This cover closes a servo's gearbox and hangs the servo in its airframe. Datum: case centre, z = 0 at the lower seam, outline 40.5 x 20.5.
- Airframe: rests at z 2.6; 4.5 grommets on 48.5 x 10, necks 2.5 wide, open endward.
- x -10: bearing 6 x 10 x 2.5 from z 9, outer ring fixed, 110 N; shaft 6; horn above z 13.
- x 0.8 and 9.8: bushes 3.6 x 1.6 from z 8.8.
- Gears: 16.5 diameter at x -10 to z 6.4; at x 0.8, 14.8 to z 0.05 and 13.7 to z 8.7; at x 9.8, 13.6 to z 2.7, 8 to z 5.9 and 5.9 to z 8.7.
- Stop a 2 mm pin at ±90°: radius 5.75 about x -10, z 3.5 to 8.5, neutral toward -x, 123 N.
- Screws: 2 mm at ±17.9, ±7.9, tips z 6.1; 1.6 mm at -3, ±8.25, heads 3.2 at z 10.1.
- Deck lip 1.25 inside the outline, 0.8 high. Label 10.1 x 15.5.

Yearly: 20,000.

Bearing seat, bush seats, stops and mounting tabs all belong to one stiff shell, so it is a single PA6-GF30 moulding with 1.2 walls. The hollow, bosses and seats lie along the pull, with no side action.

The roof rises to a platform only over the gears. Bearing and bushes press into seats 0.04 under size. The 1.6 screws' bosses are cut back round the 14.8 gear.

Two ribs, 1.8 thick and 4.2 long, hang from the ceiling and meet the pin end on, each with a shallow cradle. At 123 N, about 2.15 below the ceiling, the root sees roughly 60 MPa. Loaded across their 1.8 thickness they would see over twice that.

The tabs are 2.4 thick, with a 0.8 rib along the middle. The 2 mm screws form their own thread in 1.6 pilot holes. A raised frame protects the label's edge.

The model, in CadQuery:

```python
"""Top cover. Here z counts from the servo's underside: the lower seam, z = 0 in the brief, is at COVER_Z = 25.4."""

from math import radians, tan
import cadquery as cq

CASE_L, CASE_W, CASE_H, CASE_R = 40.5, 20.5, 36.5, 0.7
COVER_Z = 25.4
DRAFT = 0.6
PLAY = 0.05  # between the deck's lip and the top cover
EASE = 0.15  # seams and small lead-ins
LEAD_IN = 0.3
CORNER_X, CORNER_Y = 17.9, 7.9  # the four case screws
CORNER_BOSS_R = 1.95
STAGES = [(0.3, 12, 48, 0.025),
          (0.3, 16, 44, 0.025), (0.4, 12, 33, 0.02), (0.4, 14, 40, 0.02)]
PINION_SHIFT = 0.3
WHEEL_SHIFT = -0.45
OUT_X = -10
CENTRE_X = OUT_X + STAGES[3][0] * (STAGES[3][1] + STAGES[3][2]) / 2
MOTOR_X = CENTRE_X + STAGES[0][0] * (STAGES[0][1] + STAGES[0][2]) / 2
END_PLAY = 0.05  # at each thrust face
WHEEL_Z = [24.45, 26.85, 32.1, 28.35]  # underside of each wheel's teeth
WHEEL_T = [1, 1.2, 2, 3.4]
BUSH_D = 3.6
BUSH_L = 1.6
TOP_BUSH_Z = WHEEL_Z[2] + WHEEL_T[2] + 2 * END_PLAY
TOP_BEARING, TOP_BEARING_Z = (6, 10, 2.5), 34.4  # MR106: bore, outside, width
RING_T = 0.55  # of a bearing's ring
RING_RELIEF = 0.2  # keeps a shoulder off the other ring
STOP_D = 2
STOP_R = 5.75
WALL = 1.2
TAB_Z, TAB_T, TAB_SPAN, TAB_R = 28, 2.4, 54.2, 2
MOUNT_X, MOUNT_Y, MOUNT_D, MOUNT_SLOT = 48.5, 10, 4.5, 2.5  # the standard servo bay and its grommets
TAB_RIB_W, TAB_RIB_H, TAB_RIB_X = 1.2, 0.8, 25
SKIRT_STEP, SKIRT_CORNER = 0.15, 1.1  # the end walls stand back under the tabs
END_Z, SHOULDER_Z, BEVEL_X, KNEE_X, KNEE_R = 32.6, 34.2, -18.45, 7.3, 30
PLATFORM_W, DISC_D, DISC_BLEND, PLATFORM_LEAN = 18.3, 18.9, 12, 8
FALL_X, BROW_X, BROW_Z, FOOT_X = 2, 15.1, 36.1, 19.4  # the platform falls to its brow, then slopes to its foot
PANEL_X, PANEL_W, PANEL_DEPTH, PANEL_DRAFT = 15.5, 16.2, 0.4, 5  # sunk straight down into the slope, and open at its foot
BOSS_D, BOSS_Z, RING_D, RING_Z, SHAFT_HOLE = 13.2, 37.6, 11.6, 37.9, 6.3
RIBS, RIB_R, RIB_W, RIB_H = 6, 8.5, 0.9, 0.6
BUMP_D, BUMP_H = 4.2, 0.3
FRAME_X, FRAME_L, FRAME_W, FRAME_Z, FRAME_RIM = 7.8, 12.3, 17.5, 37.2, 0.8
LABEL_Z = 36.6
TOP_SCREW_X, TOP_SCREW_Y, TOP_SCREW_Z, TOP_BOSS_D = -3, 8.25, 35.5, 3.5
GEAR_1_ROOM = 0.15  # round gear 1, where it passes the top screws' bosses
CEILING_Z, SEAT_RING_D, BUSH_BOSS_D = 35.2, 12, 5.5
POST_Z, POST_L, POST_T, POST_CRADLE = 32.2, 4.2, 1.8, 0.3
PLASTIC_PRESS = 0.04
TOP_BOSS_FLARE = 1  # the top screws' bosses widen into the ceiling, round their counterbores
RELIEF_Z = 1.5
CASE_SCREW = (2, 30, 3.5, 0.9)
TIP_ROOM = 0.6  # in a blind hole
PILOT, SMALL_HOLE = 0.8, 1.8  # a thread-forming screw's pilot hole as a share of its thread; clearance for 1.6
CORNERS = [(i * CORNER_X, j * CORNER_Y) for i in (-1, 1) for j in (-1, 1)]
TOP_SCREWS = [(TOP_SCREW_X, j * TOP_SCREW_Y) for j in (-1, 1)]


def level(z, x=0):
    return cq.Workplane("XY", origin=(x, 0, z))


def lean(height, angle=DRAFT):
    return height * tan(radians(angle))


def rounded(length, width, radius):
    return cq.Sketch().rect(length, width).vertices().fillet(radius)


def plan(inset, radius=CASE_R):
    """The case's outline, drawn in by inset."""
    return rounded(CASE_L - 2 * inset, CASE_W - 2 * inset, radius)


def copies(solid, points):
    """The same solid at each of the points."""
    return cq.Workplane("XY").pushPoints(points).eachpoint(lambda loc: solid.val().moved(loc))


def turned(profile):
    """A solid of revolution about z through (radius, z) points."""
    return cq.Workplane("XZ").polyline(profile).close().revolve(360, (0, 0, 0), (0, 1, 0))


def cone(low_r, high_r, low_z, high_z):
    return turned([(0, low_z), (low_r, low_z), (high_r, high_z), (0, high_z)])


def bore(d, mouth, floor, lead_in=EASE, draft=0):
    """What a hole takes away, from its chamfered mouth to its floor."""
    way, r = (1 if floor > mouth else -1), d / 2
    return turned([(0, mouth), (r + lead_in, mouth), (r, mouth + way * lead_in), (r - lean(abs(floor - mouth), draft), floor), (0, floor)])


def side_view(points):
    """A slab across the case, from an outline in x and z."""
    return cq.Workplane("XZ", origin=(0, CASE_W, 0)).polyline(points).close().extrude(2 * CASE_W)


def shoulder_slab(inset):
    """All that lies under the cover's shoulders: bevelled at the output end, falling toward the motor end."""
    end = CASE_L / 2
    bevel_in = inset * 0.4
    slab = side_view([(-end, COVER_Z - 1), (end, COVER_Z - 1), (end, END_Z - inset), (KNEE_X, SHOULDER_Z - inset), (BEVEL_X + bevel_in, SHOULDER_Z - inset),
                      (-end, END_Z - inset - bevel_in - 0.1)])
    return slab.edges("|Y").filter(lambda e: abs(e.Center().x - KNEE_X) < 1e-3).fillet(KNEE_R)


def platform(inset, foot_z, top_z):
    """The raised roof over the gears: a disc round the output, blended into a tongue that slopes down at the motor end."""
    high, spread = top_z - foot_z, lean(CASE_H - foot_z, PLATFORM_LEAN)
    slope = (BROW_Z - END_Z) / (FOOT_X - BROW_X)
    back = inset * (1 + 1 / slope**2) ** 0.5
    disc_r, half_w, blend = DISC_D / 2 + spread - inset, PLATFORM_W / 2 + spread - inset, DISC_BLEND + inset
    # The blend's centre, and where it meets the disc
    blend_x, blend_y = ((disc_r + blend) ** 2 - (half_w + blend) ** 2) ** 0.5, half_w + blend
    share = disc_r / (disc_r + blend)
    meet_x, meet_y = blend_x * share, blend_y * share
    roof = (
        level(foot_z, OUT_X)
        .moveTo(CASE_L, -half_w)
        .lineTo(CASE_L, half_w)
        .lineTo(blend_x, half_w)
        .tangentArcPoint((meet_x, meet_y), relative=False)
        .threePointArc((-disc_r, 0), (meet_x, -meet_y))
        .tangentArcPoint((blend_x, -half_w), relative=False)
        .close()
        .extrude(high, taper=PLATFORM_LEAN)
    )
    crest = [(BROW_X - back + (BROW_Z - top_z) / slope, top_z)] if inset else [(BROW_X, BROW_Z), (FALL_X, top_z)]
    roof = roof.intersect(side_view([(-CASE_L, foot_z), (FOOT_X - back + (END_Z - foot_z) / slope, foot_z), *crest, (-CASE_L, top_z)]))
    if not inset:
        roof = (
            roof.edges()
            .filter(lambda e: e.BoundingBox().zmax > BROW_Z - 0.01 and (e.Center().z > BROW_Z - 0.01 or e.Center().x > BROW_X))
            .filter(lambda e: abs(e.Center().x - FALL_X) > 0.01 or abs(e.Center().y) > 1)
            .fillet(0.3)
        )
    return roof


def bump():
    """The low round pad over the centre bush."""
    return level(CASE_H - BUMP_H, CENTRE_X).circle(BUMP_D / 2).extrude(2 * BUMP_H).faces(">Z").edges().fillet(0.2)


def panel():
    """What the sunk panel takes from the platform's slope: its walls lean out from the pull, and its floor runs out on the shoulder."""
    end = CASE_L / 2
    return (
        level(CASE_H, end)
        .placeSketch(rounded(2 * (end - PANEL_X), PANEL_W + 0.3, 0.6))
        .extrude(END_Z - CASE_H, taper=PANEL_DRAFT)
        .cut(side_view([(BROW_X, END_Z - 1), (FOOT_X, END_Z - 1), (FOOT_X, END_Z - PANEL_DEPTH), (BROW_X, BROW_Z - PANEL_DEPTH)]))
        .cut(shoulder_slab(0))
        .intersect(level(0).rect(CASE_L, CASE_W).extrude(CASE_H))
    )


def cover_room():
    """The hollow of the top cover, with its bosses, seats and stop posts standing in it"""
    high = CASE_H - COVER_Z
    room = shoulder_slab(WALL).union(platform(WALL + 0.1, END_Z - 2, CEILING_Z))
    room = room.intersect(level(COVER_Z).placeSketch(plan(WALL)).extrude(high, taper=DRAFT))
    # A pad in each corner of the case reaches inward past its screw
    side = 2 * (CORNER_BOSS_R + lean(high) + CASE_L / 2 - CORNER_X)
    pad = level(CASE_H).placeSketch(rounded(side, side, CORNER_BOSS_R)).extrude(-high, taper=DRAFT)
    room = room.cut(copies(pad, [(i * CASE_L / 2, j * CASE_W / 2) for i in (-1, 1) for j in (-1, 1)]))
    room = room.cut(copies(cone(TOP_BOSS_D / 2, TOP_BOSS_D / 2 + lean(high), COVER_Z, CASE_H), TOP_SCREWS))
    room = room.cut(copies(cone(TOP_BOSS_D / 2, TOP_BOSS_D / 2 + TOP_BOSS_FLARE, CEILING_Z - TOP_BOSS_FLARE, CEILING_Z), TOP_SCREWS))
    room = room.union(
        level(COVER_Z, CENTRE_X)
        .circle(tip_d(0, "wheel") / 2 + GEAR_1_ROOM)
        .extrude(WHEEL_Z[0] + WHEEL_T[0] + 2 * GEAR_1_ROOM - COVER_Z)
    )
    room = room.cut(level(TOP_BEARING_Z, OUT_X).circle(SEAT_RING_D / 2).extrude(2))
    bushes = [(CENTRE_X, 0), (MOTOR_X, 0)]
    room = room.cut(level(TOP_BUSH_Z + 0.1).pushPoints(bushes).circle(BUSH_BOSS_D / 2).extrude(2))
    # two ribs take the stop pin end on, each in a cradle
    post_h = CEILING_Z - POST_Z
    posts = (
        level(POST_Z, OUT_X)
        .pushPoints([(STOP_D / 2 - POST_CRADLE + POST_L / 2, j * STOP_R) for j in (-1, 1)])
        .rect(POST_L, POST_T)
        .extrude(post_h)
        .cut(level(POST_Z, OUT_X).pushPoints([(-PLAY, -STOP_R), (-PLAY, STOP_R)]).circle(STOP_D / 2 + PLAY).extrude(post_h))
        .cut(level(POST_Z, OUT_X).circle(TOP_BEARING[1] / 2 + PLAY).extrude(post_h))
    )
    room = room.cut(posts)
    seat_top = TOP_BEARING_Z + TOP_BEARING[2]
    room = room.union(bore(TOP_BEARING[1] - PLASTIC_PRESS, TOP_BEARING_Z, seat_top, LEAD_IN).translate((OUT_X, 0, 0)))
    room = room.union(level(seat_top, OUT_X).circle(TOP_BEARING[1] / 2 - RING_T - 0.15).extrude(RING_RELIEF))
    return room.union(copies(bore(BUSH_D - PLASTIC_PRESS, TOP_BUSH_Z + 0.1, TOP_BUSH_Z + BUSH_L), bushes))


def gear_data(stage, which):
    """Module, teeth, shift and backlash of a stage's pinion or wheel."""
    module, pinion, wheel, backlash = STAGES[stage]
    return (module, pinion, PINION_SHIFT, backlash) if which == "pinion" else (module, wheel, WHEEL_SHIFT, backlash)


def tip_d(stage, which):
    module, teeth, shift, _ = gear_data(stage, which)
    return module * (teeth + 2 + 2 * shift)


inset = lean(TAB_Z - COVER_Z)
# Walls and shoulders
cover = (
    level(TAB_Z)
    .placeSketch(plan(inset, 0.5))
    .extrude(CASE_H - TAB_Z, taper=DRAFT)
    .intersect(shoulder_slab(0))
    .edges()
    .filter(lambda e: e.BoundingBox().zmin > END_Z - 0.5 and abs(e.Center().y) > CASE_W / 2 - 0.25 and e.Length() > 1)
    .fillet(0.2)
)
cover = cover.union(level(COVER_Z).rect(CASE_L - 2 * SKIRT_CORNER, CASE_W).extrude(TAB_Z - COVER_Z, taper=DRAFT))
cover = cover.union(level(COVER_Z).placeSketch(plan(SKIRT_STEP + inset)).extrude(TAB_Z - COVER_Z))

# Mounting tabs, each with two slotted holes and a rib
cover = cover.union(level(TAB_Z).placeSketch(rounded(TAB_SPAN, CASE_W - 2 * inset, TAB_R)).extrude(TAB_T, taper=DRAFT))
cover = cover.cut(level(TAB_Z).rarray(MOUNT_X, MOUNT_Y, 2, 2).circle(MOUNT_D / 2).extrude(TAB_T))
cover = cover.cut(level(TAB_Z).rarray(TAB_SPAN, MOUNT_Y, 2, 2).rect(TAB_SPAN - MOUNT_X, MOUNT_SLOT).extrude(TAB_T))
cover = (
    cover.edges()
    .filter(lambda e: abs(e.Center().x) > MOUNT_X / 2 + 1
            and abs(abs(abs(e.Center().y) - MOUNT_Y / 2) - MOUNT_SLOT / 2) < 0.01
            and e.BoundingBox().zlen > 1)
    .fillet(0.3)
)
cover = cover.union(level(TAB_Z + TAB_T).placeSketch(rounded(2 * TAB_RIB_X, TAB_RIB_W, 0.4)).extrude(TAB_RIB_H, taper=3))

# Platform, with the sunk panel on its slope
cover = cover.union(platform(0, END_Z - 0.3, CASE_H)).cut(panel())

# Output boss with its ring and ribs, and the bump over the centre bush
rib = level(CASE_H, OUT_X + RIB_R - 1.5).placeSketch(rounded(3, RIB_W, 0.25)).extrude(RIB_H, taper=3)
for i in range(RIBS):
    cover = cover.union(rib.rotate((OUT_X, 0, 0), (OUT_X, 0, 1), i * 360 / RIBS))
cover = cover.union(cone(BOSS_D / 2 + 0.05, BOSS_D / 2, CASE_H, BOSS_Z).translate((OUT_X, 0, 0)))
cover = cover.faces(">Z").edges().fillet(0.3)
cover = cover.union(cone(RING_D / 2 + 0.05, RING_D / 2, BOSS_Z, RING_Z).translate((OUT_X, 0, 0)))
cover = cover.faces(">Z").edges().fillet(EASE)
cover = cover.union(bump())

# Label frame
cover = cover.union(level(BROW_Z - 0.1, FRAME_X).placeSketch(rounded(FRAME_L, FRAME_W, 0.6)).extrude(FRAME_Z - BROW_Z + 0.1, taper=2))
cover = cover.cut(level(LABEL_Z, FRAME_X).placeSketch(rounded(FRAME_L - 2 * FRAME_RIM, FRAME_W - 2 * FRAME_RIM, 0.4)).extrude(1))
cover = (
    cover.edges()
    .filter(lambda e: e.BoundingBox().zmin > FRAME_Z - 0.01 and e.BoundingBox().zmax < FRAME_Z + 0.01)
    .fillet(0.2)
)

# Bosses and half-open counterbores of the top screws
cover = cover.union(level(SHOULDER_Z - 0.5).pushPoints(TOP_SCREWS).circle(TOP_BOSS_D / 2 - 0.05).extrude(TOP_SCREW_Z - SHOULDER_Z + 0.5))
cover = cover.cut(level(TOP_SCREW_Z).pushPoints(TOP_SCREWS).circle(TOP_BOSS_D / 2).extrude(2))

# Hollow and holes
cover = cover.cut(cover_room())
cover = cover.cut(level(TOP_BEARING_Z, OUT_X).circle(SHAFT_HOLE / 2).extrude(5))
cover = cover.cut(copies(bore(SMALL_HOLE + 0.1, COVER_Z, TOP_SCREW_Z, 0.05, DRAFT), TOP_SCREWS))
cover = cover.cut(copies(bore(PILOT * CASE_SCREW[0], COVER_Z, RELIEF_Z + CASE_SCREW[1] + TIP_ROOM, LEAD_IN), CORNERS))  # pilot holes

result = cover
```
